Two of these arms, back to back on the plane y = 0, form the fork of a vegetable peeler; x runs forward from the handle's end face, and 600,000 are needed a year. The pair enters that 1.2 mm thick face through one slot, 7.6 mm along z and 3.1 mm along y, is clamped by a 2.5 mm rivet at x = 6.5 mm, and carries two arched blades, 50 mm long, whose 1.6 by 0.6 mm end pins turn about x = 50.5 mm, z = ±8.6 mm, with 0.8 mm of end play in all. The blades' hollow sides face each other, and the arm must stop their swing at about 40° for a raised handle and 18° the other way; it bears 17.5 N of pull and 7.5 N of press from one blade without a set, survives dishwashers, shows a smiling face outwards and digs out potato eyes at its tip.

The pull decides the section. It acts 25.4 mm from the neck, so a 9 by 1.5 mm strip sees 17.5 × 25.4 / 3.375 = 132 MPa in bending. With torsion and the press I estimate about 180 MPa, below the 205 MPa of annealed 304. A progressive die suits the volume, and a shape symmetric about its length lets one die serve both sides.

The tang is 7.5 mm wide, so the 9 mm neck leaves shoulders that stand on the handle's face. It runs 1 mm past the 1.2 mm face, as filler for a weld behind it. The rivet hole is 2.7 mm.

The cheek's inner face lies at y = 25.4 mm, which gives the end play, and its pivot holes are 2 mm. Two tongues, 3.2 mm wide, are lanced and bent 3.1 mm inwards into the blades' hollows. They sit 0.8 mm behind the pivots, which gives the uneven swing. Their openings are the face's eyes; a pierced nose and mouth complete it, and four 1.5 mm teeth at the front are both hair and scraper.

The part in CadQuery (millimetres):

```python
"""Yoke half."""

import cadquery as cq
from math import cos, radians, sin

FRONT_CAP_T = 1.2
STRIP_T, STRIP_W = 1.5, 9  # annealed strip of this section bears the pull from one blade
TIGHT_K = 0.38  # the neutral layer of the tight bends
TANG_W = 7.5
TANG_STUB = 1
TANG_LEAD = 0.5
NECK_L, NECK_R, ARM_ANGLE, ARM_R = 15, 1.5, 85, 20
RIVET_X = 6.5
RIVET_HOLE = 2.7
PIVOT_X, PIVOT_Z, PIVOT_HOLE = 50.5, 8.6, 2
FACE_X, FACE_R, EAR_Z, EAR_R, EAR_BLEND = -2.6, 9.5, 8, 3.5, 3
SCRAPERS, SCRAPER_PITCH, SCRAPER_ROOT, SCRAPER_TIP, SCRAPER_R = 4, 3.1, 5.4, 7, 0.4
SCRAPER_W = 1.5  # the narrowest tooth that a die cuts in this strip
MOUTH_X, MOUTH_W, MOUTH_R, LIP_R, MOUTH_TIP_R = -10.5, 2.5, 6, 15, 0.75
NOSE_X, NOSE_L, NOSE_BASE, NOSE_TOP, NOSE_R = -4.4, 4, 2.6, 1.5, 0.7
EYE_X = -0.8  # the pivots stand ahead of the eyes, not behind them, so that the blades follow a raised handle
EYE_ROOT, EYE_W, EYE_R = 6.1, 3.2, 1.5  # lanced and bent in as the blades' stops: a dimple so narrow and deep splits
BLADE_L = 50
END_PLAY = 0.8  # room for the arms to draw together under the cutting pull
TANG_L = FRONT_CAP_T + TANG_STUB
CHEEK_Y = (BLADE_L + END_PLAY) / 2
ARM_STRAIGHT = (CHEEK_Y - (NECK_R + STRIP_T + ARM_R) * (1 - cos(radians(ARM_ANGLE)))) / sin(radians(ARM_ANGLE))
ARM_END = NECK_L + (NECK_R + STRIP_T + ARM_R) * sin(radians(ARM_ANGLE)) + ARM_STRAIGHT * cos(radians(ARM_ANGLE))
EYE_BEND = radians(90) * (EYE_R + TIGHT_K * STRIP_T)


def cheek():
    face = cq.Workplane(inside).moveTo(FACE_X, 0).circle(FACE_R).extrude(-STRIP_T)
    ears = cq.Workplane(inside).polarArray(EAR_Z, 90, 360, 2).circle(EAR_R).extrude(-STRIP_T)
    front = (
        cq.Workplane(inside)
        .moveTo(SCRAPER_ROOT, 0)
        .rect(FACE_R, 2 * FACE_R, centered=(False, True))
        .extrude(-STRIP_T)
    )
    scrapers = (
        cq.Workplane(inside)
        .rarray(1, SCRAPER_PITCH, 1, SCRAPERS)
        .rect(SCRAPER_TIP, SCRAPER_W, centered=(False, True))
        .extrude(-STRIP_T)
    )
    strip = (
        cq.Workplane(inside)
        .moveTo((ARM_END - PIVOT_X) / 2, 0)
        .rect(PIVOT_X - ARM_END, STRIP_W)
        .extrude(-STRIP_T)
    )
    return (
        face.union(ears)
        .edges("|Y")
        .filter(lambda e: EAR_Z - 1 < abs(e.Center().z) < EAR_Z + EAR_R - 0.5)
        .fillet(EAR_BLEND)
        .cut(front)
        .union(scrapers)
        .edges("|Y")
        .filter(lambda e: e.Center().x > PIVOT_X + SCRAPER_ROOT - 0.5)
        .fillet(SCRAPER_R)
        .union(strip)
        .edges("|Y")
        .edges(">>X[1]")
        .fillet(STRIP_T)
    )


def windows():
    """Mouth and nose."""
    lip = cq.Workplane(inside).moveTo(MOUTH_X + MOUTH_W + LIP_R, 0).circle(LIP_R).extrude(-STRIP_T)
    mouth = (
        cq.Workplane(inside)
        .moveTo(MOUTH_X + MOUTH_R, 0)
        .circle(MOUTH_R)
        .extrude(-STRIP_T)
        .cut(lip)
        .edges("|Y")
        .fillet(MOUTH_TIP_R)
    )
    nose = (
        cq.Workplane(inside)
        .polyline(
            [
                (NOSE_X - NOSE_L / 2, -NOSE_BASE / 2),
                (NOSE_X + NOSE_L / 2, -NOSE_TOP / 2),
                (NOSE_X + NOSE_L / 2, NOSE_TOP / 2),
                (NOSE_X - NOSE_L / 2, NOSE_BASE / 2),
            ]
        )
        .close()
        .extrude(-STRIP_T)
        .edges("|Y")
        .fillet(NOSE_R)
    )
    return mouth.union(nose)


def eye():
    """What the upper tongue leaves open."""
    return (
        cq.Workplane(inside)
        .moveTo(EYE_X - EYE_W / 2, EYE_ROOT)
        .lineTo(EYE_X - EYE_W / 2, EYE_ROOT - EYE_BEND)
        .threePointArc((EYE_X, EYE_ROOT - EYE_BEND - EYE_W / 2), (EYE_X + EYE_W / 2, EYE_ROOT - EYE_BEND))
        .lineTo(EYE_X + EYE_W / 2, EYE_ROOT)
        .close()
        .extrude(-STRIP_T)
    )


def tang():
    """Narrower than the neck, whose shoulders stand on the front cap."""
    return (
        cq.Workplane("XY", origin=(-TANG_L, 0, 0))
        .box(TANG_L, STRIP_T, TANG_W, centered=(False, False, True))
        .edges("|Y and <X")
        .chamfer(TANG_LEAD)
    )


def knee(radius, angle):
    """Point of the bend between neck and arm, where the strip has turned by the angle."""
    a = radians(angle)
    return (NECK_L + radius * sin(a), NECK_R + STRIP_T - radius * cos(a))


def shoulder(radius, angle):
    """Point of the bend between arm and cheek, where the strip has the angle still to turn."""
    a = radians(angle)
    return (ARM_END - radius * sin(a), CHEEK_Y - ARM_R + radius * cos(a))


inside = cq.Plane.named("XZ", (PIVOT_X, CHEEK_Y, 0))

# Bend and round tip
bend = (
    cq.Workplane("XY", origin=(PIVOT_X + EYE_X, CHEEK_Y, EYE_ROOT))
    .rect(EYE_W, STRIP_T, centered=(True, False))
    .revolve(90, (0, -EYE_R, 0), (-1, -EYE_R, 0))
)
tip = (
    cq.Workplane("XY", origin=(PIVOT_X + EYE_X, CHEEK_Y - EYE_R, EYE_ROOT - EYE_R))
    .moveTo(-EYE_W / 2, 0)
    .threePointArc((0, -EYE_W / 2), (EYE_W / 2, 0))
    .close()
    .extrude(-STRIP_T)
)
tongues = bend.union(tip).mirror("XY", union=True)

# Neck, arm and tang
yoke = (
    cq.Workplane("XY")
    .moveTo(0, 0)
    .lineTo(NECK_L, 0)
    .threePointArc(knee(NECK_R + STRIP_T, ARM_ANGLE / 2), knee(NECK_R + STRIP_T, ARM_ANGLE))
    .lineTo(*shoulder(ARM_R, ARM_ANGLE))
    .threePointArc(shoulder(ARM_R, ARM_ANGLE / 2), (ARM_END, CHEEK_Y))
    .lineTo(ARM_END, CHEEK_Y + STRIP_T)
    .threePointArc(shoulder(ARM_R + STRIP_T, ARM_ANGLE / 2), shoulder(ARM_R + STRIP_T, ARM_ANGLE))
    .lineTo(*knee(NECK_R, ARM_ANGLE))
    .threePointArc(knee(NECK_R, ARM_ANGLE / 2), (NECK_L, STRIP_T))
    .lineTo(0, STRIP_T)
    .close()
    .extrude(STRIP_W / 2, both=True)
    .union(tang())
    .faces("<Y")
    .workplane(origin=(RIVET_X, 0, 0))
    .hole(RIVET_HOLE)
)

# Cheek
pivots = (
    cq.Workplane(inside)
    .pushPoints([(0, PIVOT_Z), (0, -PIVOT_Z)])
    .circle(PIVOT_HOLE / 2)
    .extrude(-STRIP_T)
)
yoke = yoke.union(cheek().cut(windows()).cut(eye().mirror("XY", union=True)).cut(pivots)).union(tongues)

result = yoke
```
